A rotor arm folds at a joint whose two round halves meet face to face. I need the piece that pulls them together, worked by a gloved hand. Taking the faces as datum, the inboard half has a flange of 49.75 mm diameter reaching 16 mm back, then a neck of 44 mm. A greased O-ring, 41 x 2, lies in a groove of the neck, 19.2 mm behind the faces; its drag holds your piece when it is home. The outboard half is 49.75 mm too, and carries a male M52 x 2 thread from 14 to 24 mm forward. To unlock, your piece must come off the thread and slide 40 mm back along the neck, without ever leaving the arm. A spring catch rises behind it when it is home, with its tip 22.2 mm behind the faces. In flight the joint carries 227 N m of bending. Rain and grit get in. Six to an aircraft, 360 a year.

A union nut does this: it hooks behind the inboard flange and screws onto the outboard half, so it clamps all round and stays captive. The shoulder bears on the flange's back, 16 mm behind the faces. Behind it the bore narrows to 44.5 mm, free to slide on the 44 mm neck, and squeezes the O-ring by 0.25 mm; a chamfer at the shoulder leads it over the ring. The rear face ends at 22 mm, which leaves the catch 0.2 mm.

The outside is 58 mm. Twelve shallow flutes, 0.8 mm deep, give a glove its grip and leave 2.2 mm of wall over the thread. If the sleeve alone took the 227 N m, that section, about 4,890 mm³, would see 46 MPa.

I use 7075-T6 tube. The flutes are milled along it first; then it is turned, bored, threaded and parted off in one chucking, so thread and shoulder run true. Hard anodising resists wear from grit. A 50 µm layer grows 25 µm on each face, which takes 0.05 mm off the bores and 0.1 mm off the thread's pitch diameter, where 6H/6g may leave only 0.038 mm. Bores and thread are therefore cut that much larger, and gauged after anodising.

The model, in CadQuery:

```python
"""Lock sleeve."""

import cadquery as cq

EDGE = 0.5  # lead-in chamfers
SOCKET_D = 44
FLANGE_D = 49.75
FLANGE_L = 16
LOCK_D, LOCK_PITCH, LOCK_FROM = 52, 2, 14  # M52 x 2, 6H/6g, on the outer socket: the sleeve is a union nut behind the inner one's flange
SLEEVE_D = 58
SLEEVE_BACK = -22
SLEEVE_FRONT = 23
FLUTES = 12
FLUTE_D = 14
FLUTE_DEPTH = 0.8


def half_section(points):
    """The section that is revolved, from (diameter, station) points."""
    return cq.Workplane("XZ").polyline([(d / 2, z) for d, z in points]).close()


SLEEVE_BORE, SLEEVE_NECK, SLEEVE_THREAD_TO = FLANGE_D + 0.1, SOCKET_D + 0.5, LOCK_FROM - LOCK_PITCH
SLEEVE_OUTSIDE = [(SLEEVE_D - 4, SLEEVE_BACK), (SLEEVE_D, SLEEVE_BACK + 4), (SLEEVE_D, SLEEVE_FRONT - 1), (SLEEVE_D - 2, SLEEVE_FRONT)]
SLEEVE_INSIDE = [(LOCK_D, SLEEVE_FRONT), (LOCK_D, SLEEVE_THREAD_TO), (SLEEVE_BORE, SLEEVE_THREAD_TO), (SLEEVE_BORE, -FLANGE_L),
                 (SLEEVE_NECK + 2 * EDGE, -FLANGE_L), (SLEEVE_NECK, -FLANGE_L - 1), (SLEEVE_NECK, SLEEVE_BACK)]
FLUTE_R = SLEEVE_D / 2 - FLUTE_DEPTH + FLUTE_D / 2

flutes = (
    cq.Workplane("XY")
    .polarArray(FLUTE_R, 0, 360, FLUTES)
    .circle(FLUTE_D / 2)
    .extrude(SLEEVE_D, both=True)
)
sleeve = half_section(SLEEVE_OUTSIDE + SLEEVE_INSIDE).revolve(360, (0, 0, 0), (0, 1, 0)).cut(flutes)

result = sleeve
```
